Each headlamp of a diving camera vehicle uses a 20 W halogen bulb in the nose of a sealed aluminium pod. We need the piece that carries the bulb, throws its light forward and takes its heat to the pod.

- Pod nose, measured back from its tip: 40.4 mm bore to 7 mm, then an M40 x 1 thread to 14 mm.
- A lamp dome covers the nose; ahead of the tip there is room for 44 mm in diameter.
- Ceramic lamp holder: 17 mm across, 7 mm high, two M2 x 10 screws 12 mm apart. Its wires leave from the middle of its back.
- Bulb: 9 mm across, standing 22.5 mm above the holder.
- A temperature sensor with an M3 stud 3.5 mm long must read this piece's temperature from behind.
- The bulb must be replaceable from the front. 400 a year.

Much of the bulb's twenty watts goes forward into the dome as light and radiant heat. The rest must leave the sealed space through metal, so the reflector is solid 6061 and screws straight into the pod, which the water cools. A plated plastic cup would hold the heat in.

It is turned from bar. The M40 x 1 thread is 5 mm long, and a rim seats on the pod's tip with its corners. That rim is 43.5 mm across, with a 41 mm hexagon milled on it so that a spanner can reach it from the front.

The polished cup opens from 20 to 37 mm along a shallow arc of 50 mm radius. Behind it a 20 mm pocket, 7 mm deep, sinks the holder level with the cup's root, so little but the bulb stands in the light.

The floor is 4 mm thick. That gives the M2 screws 3 mm of thread and holds the sensor's whole stud, 8 mm off centre. A 6 mm hole in the middle lets the wires out.

The model, in CadQuery:

```python
"""Reflector."""

import math

import cadquery as cq

POD_D = 52
REFLECTOR_THREAD, REFLECTOR_GRIP, REFLECTOR_FLOOR, REFLECTOR_L, REFLECTOR_RIM, REFLECTOR_AF = 40, 13, -24, 28, 2.5, 41
HOLDER_SCREWS = [(0, 6), (0, -6)]
THERMISTOR_R = 8

cup = (
    cq.Workplane("XZ")
    .moveTo(37 / 2, REFLECTOR_RIM)
    .lineTo(43.5 / 2 - 0.4, REFLECTOR_RIM)
    .lineTo(43.5 / 2, REFLECTOR_RIM - 0.4)
    .lineTo(43.5 / 2, 0)
    .lineTo((REFLECTOR_THREAD - 1.6) / 2, 0)
    .lineTo((REFLECTOR_THREAD - 1.6) / 2, -8)
    .lineTo(REFLECTOR_THREAD / 2, -8)
    .lineTo(REFLECTOR_THREAD / 2, -REFLECTOR_GRIP)
    .lineTo(24 / 2, -21)
    .lineTo(24 / 2, -REFLECTOR_L + 0.5)
    .lineTo(24 / 2 - 0.5, -REFLECTOR_L)
    .lineTo(6 / 2, -REFLECTOR_L)
    .lineTo(6 / 2, REFLECTOR_FLOOR)
    .lineTo(20 / 2, REFLECTOR_FLOOR)
    .lineTo(20 / 2, -17)
    .radiusArc((37 / 2, REFLECTOR_RIM), -50)
    .close()
    .revolve(360, (0, 0, 0), (0, 1, 0))
)

screw_holes = cq.Workplane("XY").pushPoints(HOLDER_SCREWS).circle(2 / 2).extrude(-REFLECTOR_L)
thermistor_hole = cq.Workplane("XY").center(THERMISTOR_R, 0).circle(3 / 2).extrude(-REFLECTOR_L)

# What lies between the hexagon and a circle around it
outside_hexagon = (
    cq.Workplane("XY")
    .circle(POD_D / 2)
    .polygon(6, REFLECTOR_AF / math.cos(math.pi / 6))
    .extrude(REFLECTOR_RIM)
)

result = cup.cut(screw_holes).cut(thermistor_hole).cut(outside_hexagon)
```
